Please design the guard and nozzle round the stern propeller of a 5.2 kg underwater vehicle. Port and starboard propellers turn opposite ways; one design for both sides would be welcome, at 400 a year.

From the end face of the tail cone, astern positive:
- The cone has an M22 x 1 thread from -10 to 0 mm and a shoulder 30 mm across at -12 mm.
- The propeller is 98 mm across and its blades sweep from 23 to 38 mm. They need a close, round wall for thrust. A self-locking M4 nut, 7 mm across flats, holds the propeller on its shaft from astern.
- A seal cartridge with a 17 mm flange is drawn out astern along the axis.
- The transport case limits the outside to 140 mm.
- The vehicle is sometimes laid on its side, with all its weight on one duct.
- It must come off by hand to clear fishing line. Sea water and sunlight.

At 400 identical pieces a year a mould pays, and a ring on thin struts would waste most of a machined blank. Glass-filled nylon is stiff enough to hold a small gap and doesn't corrode.

The throat is 101 mm and widens slightly astern, which leaves the blades about 2 mm all round. A rounded lip leads the water in, and the outside tapers from 111 mm to 106 mm, where the wall is 2 mm.

Three struts carry the ring from a hub that screws onto the cone. They lean astern, since the hub ends ahead of the propeller and the ring has to surround it. Each is an ellipse, 11 mm along the flow and 4.4 mm thick. If 51 N bent one strut alone, over its slanting length of 42 mm, it would see 51 × 42 / 18 = 119 MPa, about all that wet glass-filled nylon bears; the ring shares the load among three.

The mould parts along the struts. The hub's M22 x 1 thread is tapped afterwards, and the cartridge passes through it. Nothing in the shape is handed.

Clearing line by hand alone is missed with the propeller's present nut. The duct's own thread needs no tool, but hub and struts sit ahead of the propeller, and 98 mm of blades can't pass a 22 mm hub. The propeller has to come off first, and its nut sits just inside the ring's tail, where the handle of a flat spanner meets the wall. The propeller's designer is therefore asked for a self-locking M4 nut with two wings, 30 mm across and astern of the blades. Such a nut turns with up to about 1 N m, or 1000 / 30 = 33 N on each wing, which finger and thumb can give. The ring's tail leaves them (102 - 30) / 2 = 36 mm all round. With the power off, the other hand reaches between the struts from ahead and holds a blade. Until that nut is fitted, a 7 mm socket spanner must go with every vehicle.

The model, in CadQuery:

```python
"""Duct."""

import cadquery as cq

CONE_TAIL_D = 30
DUCT_D, DUCT_BORE, DUCT_FRONT, DUCT_L, DUCT_THREAD, DUCT_HUB = 111, 101, 10, 36, 22, 12
STRUT_CHORD, STRUT_T = 11, 4.4
STRUT_LINE = [(CONE_TAIL_D, -6), (DUCT_BORE, DUCT_FRONT + 6)]  # diameter and z at the hub and at the throat

lip_r, tail = 2, DUCT_FRONT + DUCT_L
lip, (root, tip) = (DUCT_D - 4 * lip_r, DUCT_FRONT + lip_r), STRUT_LINE
slope = 2 * (tip[1] - root[1]) / (tip[0] - root[0])

root_x, tip_x = root[0] / 2 - 0.7, tip[0] / 2 + 2.5
strut = (
    cq.Workplane("YZ", origin=(root_x, 0, root[1] - 0.7 * slope))
    .ellipse(STRUT_CHORD / 2, STRUT_T / 2, rotation_angle=90)
    .workplane(offset=tip_x - root_x)
    .center(0, (tip_x - root_x) * slope)
    .ellipse(STRUT_CHORD / 2, STRUT_T / 2, rotation_angle=90)
    .loft(combine=False)
)

duct = (
    cq.Workplane("XZ")
    .moveTo(lip[0] / 2, lip[1])
    .radiusArc((DUCT_D / 2, lip[1]), -lip_r - 0.01)
    .radiusArc(((DUCT_BORE + 5) / 2, tail), -330)
    .lineTo((DUCT_BORE + 1) / 2, tail)
    .lineTo(tip[0] / 2, tip[1])
    .close()
    .revolve(360, (0, 0), (0, 1))
)

hub = (
    cq.Workplane("XZ")
    .moveTo(DUCT_THREAD / 2, -DUCT_HUB)
    .lineTo((CONE_TAIL_D - 0.2) / 2, -DUCT_HUB)
    .lineTo(root[0] / 2, root[1])
    .lineTo((CONE_TAIL_D - 0.2) / 2, 0)
    .lineTo(DUCT_THREAD / 2, 0)
    .close()
    .revolve(360, (0, 0), (0, 1))
)

duct = duct.union(hub)
for angle in (90, 210, 330):
    duct = duct.union(strut.rotate((0, 0, 0), (0, 0, 1), angle))

result = duct
```
